One part must join a drone's landing leg to its arm root, a round aluminium bar of 47.95 mm, bored to 43 mm. Datum O lies on the bar's axis; "out" is away from the hub.

The leg is a 25 mm carbon tube, ground to 24.95 mm. Its axis passes 16 mm inboard of O and 25 mm below the bar's axis, and runs down and out, 30° from upright. It must slide by ±5 mm at assembly and then be locked. The foot pushes up with 245 N, 309 mm outboard of O.

A 5 mm dowel, 12 mm long, stands upright over O and reaches down to 19 mm above the axis. A mast foot, 30 mm wide, sits on top with two M3 screws 23 mm apart across the bar. On one side, hose gear needs two M3 threads: 35 mm inboard and 30 below, and 26 inboard and 46 below.

Where the part touches the bar, keep within 17 mm outboard and 54 mm inboard of O. Wet with chemicals. 400 a year.

A band round the bar and a sleeve round the leg, in one piece of 7075, avoid a joint at the angle. It is milled from a block, sleeve first, then the band on an angle plate.

The band is 30 mm long and 55 mm across, and is bonded to the bar. The dowel, pressed through its top, also fixes it against turning. A flat pad 31 mm above the axis holds the dowel flush and takes the mast's screws.

The sleeve is 31 mm outside and bored 60 mm deep. A leg set in its middle position engages 55 mm, which leaves 5 mm to slide either way. A 2 mm slit near the mouth and one M4 screw in a rib pinch the tube once its position is found. The slit is cut by a 63 mm saw whose centre passes 16.5 mm from the rib, so that its flanges, about 27 mm across, clear the rib by 3 mm. To cut as deep, the centre of a 40 mm saw would pass 5 mm from the rib, and its flanges, about 18 mm across, would run 4 mm into it.

Between band and sleeve a solid web, 33 mm wide, carries the foot's moment and gives a flat side for the hose gear's threads.

The part in FreeCAD (millimetres):

```python
"""Leg socket.

The origin lies on the leg's axis, 16 mm inboard of O and 25 mm below it.
z runs up the leg, 30 degrees from upright, and x outward across it.
LEG_R and MAST_R are counted from the middle of the hub; O is at MAST_R.
"""

import math
import FreeCAD as App
import Part
from FreeCAD import Vector

PITCH = {3: 0.5, 4: 0.7, 5: 0.8, 6: 1}
CLEAR = {3: 3.4, 4: 4.5, 5: 5.5}
TAP_DEEP = {3: 8, 4: 9.5, 5: 8.7}
LEAD_IN = 0.5
ROOT_W = 50
ROOT_D = 48
DOWEL_D = 5
DOWEL_PRESS = 0.02
KEY_L = 12
LEG_D = 25
LEG_ANGLE = 30
LEG_R = 176
SOCKET_D, SOCKET_END, SOCKET_DEEP, SOCKET_SHOULDER = 31, -70, 60, -20
BAND_D, BAND_L, BAND_PAD, BAND_BLEND = 55, 30, (32, 31), 9  # the socket's band round the root, with a flat pad on top
SOCKET_BACK, SOCKET_WEB = -26, 33
WEB_TAPS = [(-19, -5), (-19, 13)]  # across and down the leg; they hold the flow meter or a hose union
SOCKET_RIB_X, SOCKET_RIB_R, SOCKET_PINCH, SOCKET_SEAT, SOCKET_CBORE = -19, 6, (-18, -62), 5, 8
SOCKET_SLIT, SOCKET_SAW_D, SOCKET_SAW_AT = 2, 63, (-41.5, -52)  # the saw is so large that its flanges clear the rib
MAST_R = 192
MAST_SCREW_Y = 11.5
MAST_TAP_DEEP = 6.5
X, Y, Z = Vector(1, 0, 0), Vector(0, 1, 0), Vector(0, 0, 1)


def bore(at, along, d, depth):
    return Part.makeCylinder(d / 2, depth, at, along)


def tapped(at, along, d, deep=None):
    """A blind thread, with its core hole drilled two pitches deeper."""
    deep = deep or TAP_DEEP[d]
    return [bore(at, along, d, deep), bore(at, along, d - PITCH[d], deep + 2 * PITCH[d])]


def lead_in(at, along, d, size=LEAD_IN):
    return Part.makeCone(d / 2 + size, d / 2, size, at, along)


LEG = App.Placement(Vector(LEG_R, 0, -ROOT_W / 2), App.Rotation(Y, -LEG_ANGLE))
BAND = LEG.inverse() * App.Placement(Vector(MAST_R, 0, 0), App.Rotation())  # the band's middle, on the root's axis
MAST_SCREWS = [(0, s * MAST_SCREW_Y) for s in (-1, 1)]


def line(a, b):
    return Part.LineSegment(a, b).toShape()


def arc(a, b, c):
    return Part.Arc(a, b, c).toShape()


def band_blend(side, half, up):
    """Start, middle and end of the blend from a flat side to the band's round."""
    reach = BAND_D / 2 + BAND_BLEND
    across = half + BAND_BLEND
    centre = Vector(0, side * across, up * math.sqrt(reach**2 - across**2))
    to_flat = Vector(0, -side, 0)
    to_round = centre * (-1 / reach)
    middle = to_flat + to_round
    middle.normalize()
    return [centre + d * BAND_BLEND for d in (to_flat, middle, to_round)]


def band_outline(web):
    """The band as seen along the arm, with its pad, and so much of the web under it."""
    pad_y, pad_z = BAND_PAD[0] / 2, BAND_PAD[1]
    web_y = SOCKET_WEB / 2
    edges = [
        line(Vector(0, -pad_y, pad_z), Vector(0, pad_y, pad_z)),
        line(Vector(0, -web_y, -web), Vector(0, web_y, -web)),
    ]
    for s in (-1, 1):
        upper = band_blend(s, pad_y, 1)
        lower = band_blend(s, web_y, -1)
        edges += [
            line(Vector(0, s * pad_y, pad_z), upper[0]),
            arc(*upper),
            arc(upper[2], Vector(0, s * BAND_D / 2, 0), lower[2]),
            arc(*lower),
            line(lower[0], Vector(0, s * web_y, -web)),
        ]
    return Part.Face(Part.Wire(Part.sortEdges(edges)[0]))


def sleeve_outline():
    """The sleeve with its pinch rib: two arcs and their tangents."""
    big = SOCKET_D / 2
    turn = math.acos((big - SOCKET_RIB_R) / -SOCKET_RIB_X)
    x, y = -math.cos(turn), math.sin(turn)
    a, b = Vector(big * x, -big * y, 0), Vector(big * x, big * y, 0)
    c = Vector(SOCKET_RIB_X + SOCKET_RIB_R * x, SOCKET_RIB_R * y, 0)
    d = Vector(SOCKET_RIB_X + SOCKET_RIB_R * x, -SOCKET_RIB_R * y, 0)
    sleeve = arc(a, Vector(big, 0, 0), b)
    rib = arc(c, Vector(SOCKET_RIB_X - SOCKET_RIB_R, 0, 0), d)
    return Part.Face(Part.Wire([sleeve, line(b, c), rib, line(d, a)]))


def make_band():
    """The band and its web, with x along the root's axis and the pad on top."""
    band = band_outline(BAND_D).extrude(X * BAND_L).translated(Vector(-BAND_L / 2, 0, 0))
    web = Part.makeBox(3 * BAND_L, SOCKET_WEB, 2 * BAND_D, Vector(BAND_L / 2 - 3 * BAND_L, -SOCKET_WEB / 2, -2 * BAND_D))
    band = band.fuse(web).removeSplitter()
    mouth = Vector(BAND_L / 2, 0, 0)
    band = band.cut(bore(mouth, -X, ROOT_D, 3 * BAND_L))
    band = band.cut(lead_in(mouth, -X, ROOT_D))
    band = band.cut(bore(Vector(0, 0, BAND_PAD[1]), -Z, DOWEL_D - DOWEL_PRESS, KEY_L))
    for x, y in MAST_SCREWS:
        for hole in tapped(Vector(x, y, BAND_PAD[1]), -Z, 3, MAST_TAP_DEEP):
            band = band.cut(hole)
    return band


def make_leg_socket():
    socket = make_band().transformed(BAND.toMatrix())
    # trim the web at the shoulder and at the back
    socket = socket.common(Part.makeBox(2 * BAND_D, 2 * BAND_D, 2 * BAND_D, Vector(SOCKET_BACK, -BAND_D, SOCKET_SHOULDER)))

    sleeve = sleeve_outline().extrude(Z * (SOCKET_SHOULDER - SOCKET_END)).translated(Vector(0, 0, SOCKET_END))
    socket = socket.fuse(sleeve).removeSplitter()
    end = Vector(0, 0, SOCKET_END)
    cuts = [bore(end, Z, LEG_D, SOCKET_DEEP), lead_in(end, Z, LEG_D)]

    # the saw comes in from below
    x, z = SOCKET_SAW_AT
    r, y = SOCKET_SAW_D / 2, -SOCKET_SLIT / 2
    a, b = Vector(x - r, y, z), Vector(x + r, y, z)
    c, d = b - Z * SOCKET_SAW_D, a - Z * SOCKET_SAW_D
    saw = Part.Wire([arc(a, Vector(x, y, z + r), b), line(b, c), line(c, d), line(d, a)])
    cuts.append(Part.Face(saw).extrude(Y * SOCKET_SLIT))

    seat = Vector(SOCKET_PINCH[0], -SOCKET_SEAT, SOCKET_PINCH[1])
    cuts += [
        bore(seat, -Y, SOCKET_CBORE, SOCKET_D),
        bore(seat, Y, CLEAR[4], SOCKET_SEAT),
        bore(seat, Y, 4, SOCKET_D),  # tapped M4
    ]
    for across, down in WEB_TAPS:
        cuts += tapped(Vector(across, SOCKET_WEB / 2, -down), -Y, 3)
    for tool in cuts:
        socket = socket.cut(tool)
    return socket.removeSplitter()


result = make_leg_socket()
Part.show(result)
```
